A corrugated cable conduit runs inside the hollow lower arm of a robot. At two places it must be held from the arm's outer wall.

Requirements, measured from the middle of a flat pad on that wall:
- The pad is 76 × 24 mm, with a through slot of 46 × 12 mm and M4 threads at ±29 mm along its length.
- The conduit, 27.4 mm outside, crosses the slot's length at right angles, its centre 32 mm below the pad.
- A separate half clamp closes round the conduit from beneath. Its M3 threads lie at ±18.5 mm, and its face 32.6 mm below the pad. It must be tightened from outside the arm, after the conduit is in.
- A 6 mm air tube runs alongside, between conduit and wall, and must be led too.
- The conduit may pull 20 N along its length.
- Splashes and constant motion.
- 600 a year.

Everything has to pass a slot only 12 mm wide and still grip a 27 mm conduit beyond it. So the holder is a 4 mm web hanging from a flange of 74 × 22 mm, with a round boss of 8 mm at each end for the clamp's long screws. Their heads sit in the flange, where a key reaches them from outside.

I mould it in PA6: 600 a year pay for a simple tool, and nylon is tough and kind to the conduit. The tool parts under the flange, with 0.6° of draft, and a slide forms the 6.6 mm eye for the air tube.

The half bore is 26.8 mm, 0.6 under the conduit, so the clamp squeezes it. A rib 0.8 mm high drops into a corrugation and stops it creeping. The web ends 0.6 mm short of the conduit's centre, so the two halves never meet before they grip. A 20 N pull on a 32 mm lever bends the 41 × 4 mm web by about 6 MPa.

The model, in FreeCAD:

```python
"""Conduit holder. Dips through the lower arm's wall, and ends in the outer half of the conduit's clamp; the air tube has an eye."""

from math import radians, tan

import FreeCAD as App
import Part
from FreeCAD import Vector

CLEARANCE = {3: 3.4, 4: 4.5, 5: 5.5, 6: 6.6, 8: 9, 10: 11, 16: 18}
DRAFT = 1.5

CONDUIT_D, HOSE_D, HOLDER_DROP, HOLDER_T, HOLDER_EARS = 27.4, 6, 32, 4, [(-29, 0), (29, 0)]
HOSE_EYE, HOLDER_FLANGE_T, HOLDER_PLAY, MOULD_DRAFT = (-9, -12), 4, 0.6, 0.6
CLAMP_BORE, CLAMP_GAP, CLAMP_RIB, CLAMP_SCREWS, CLAMP_SCREW_Z = CONDUIT_D - 0.6, 1.2, (1.2, 0.8), [(-18.5, 0), (18.5, 0)], 2


def centred(width, height, r, z=0):
    x, y = width / 2 - r, height / 2 - r
    arcs = [Part.makeCircle(r, Vector(u, v, z), Vector(0, 0, 1), 90 * k, 90 * k + 90)
            for k, (u, v) in enumerate([(x, y), (-x, y), (-x, -y), (x, -y)])]
    edges = []
    for k, arc in enumerate(arcs):
        edges += [Part.makeLine(arcs[k - 1].Vertexes[-1].Point, arc.Vertexes[0].Point), arc]
    return Part.Wire(edges)


def mound(width, depth, r, height, edge, draft=DRAFT):
    """A drafted extrusion with a rounded top edge: what one half of a mould forms."""
    inset = height * tan(radians(draft))
    body = Part.makeLoft([centred(width, depth, r),
                          centred(width - 2 * inset, depth - 2 * inset, r - inset, height)], True, True)
    return body.makeFillet(edge, [e for e in body.Edges if e.CenterOfMass.z > height - 0.01])


def clamp_half(top, height, boss_height):
    """A web between two screw bosses, down from this level, with its half of the ribbed bore."""
    r, (wide, high), reach = CLAMP_BORE / 2, CLAMP_RIB, CLAMP_SCREWS[1][0]
    y0 = HOLDER_T / 2
    y1 = y0 - height * tan(radians(MOULD_DRAFT))
    section = [Vector(-reach, y, z) for y, z in
               [(-y0, top), (y0, top), (y1, top - height), (-y1, top - height), (-y0, top)]]
    web = Part.Face(Part.makePolygon(section)).extrude(Vector(2 * reach, 0, 0))
    bosses = [Part.makeCone(4, 4 - boss_height * tan(radians(MOULD_DRAFT)), boss_height,
                            Vector(x, y, top), Vector(0, 0, -1)) for x, y in CLAMP_SCREWS]
    half = [(r - high, wide / 4), (r, 3 * wide / 4), (r, HOLDER_T), (0, HOLDER_T)]
    points = [Vector(u, v, -HOLDER_DROP) for u, v in [*((u, -v) for u, v in half[::-1]), *half]]
    bore = Part.Face(Part.makePolygon(points + points[:1])).revolve(Vector(0, 0, -HOLDER_DROP), Vector(0, 1, 0), 360)
    return web.multiFuse(bosses).removeSplitter().cut(bore)


height, hole = HOLDER_DROP - CLAMP_GAP / 2, CLEARANCE[3] / 2
holder = mound(74, 22, 10.5, HOLDER_FLANGE_T, 2)
holder = holder.fuse(clamp_half(0, height, height)).removeSplitter()
holder = holder.cut(Part.makeCylinder((HOSE_D + HOLDER_PLAY) / 2, 2 * HOLDER_T,
                                      Vector(HOSE_EYE[0], -HOLDER_T, HOSE_EYE[1]), Vector(0, 1, 0)))
for x, y in HOLDER_EARS:
    holder = holder.cut(Part.makeCylinder(CLEARANCE[4] / 2, HOLDER_FLANGE_T + 2, Vector(x, y, -1)))
for x, y in CLAMP_SCREWS:
    holder = holder.cut(Part.makeCone(hole + 0.35, hole, height + CLAMP_SCREW_Z, Vector(x, y, -height)))
    holder = holder.cut(Part.makeCone(3.2, 3.3, HOLDER_FLANGE_T - CLAMP_SCREW_Z, Vector(x, y, CLAMP_SCREW_Z)))

result = holder.removeSplitter()
Part.show(result)
```
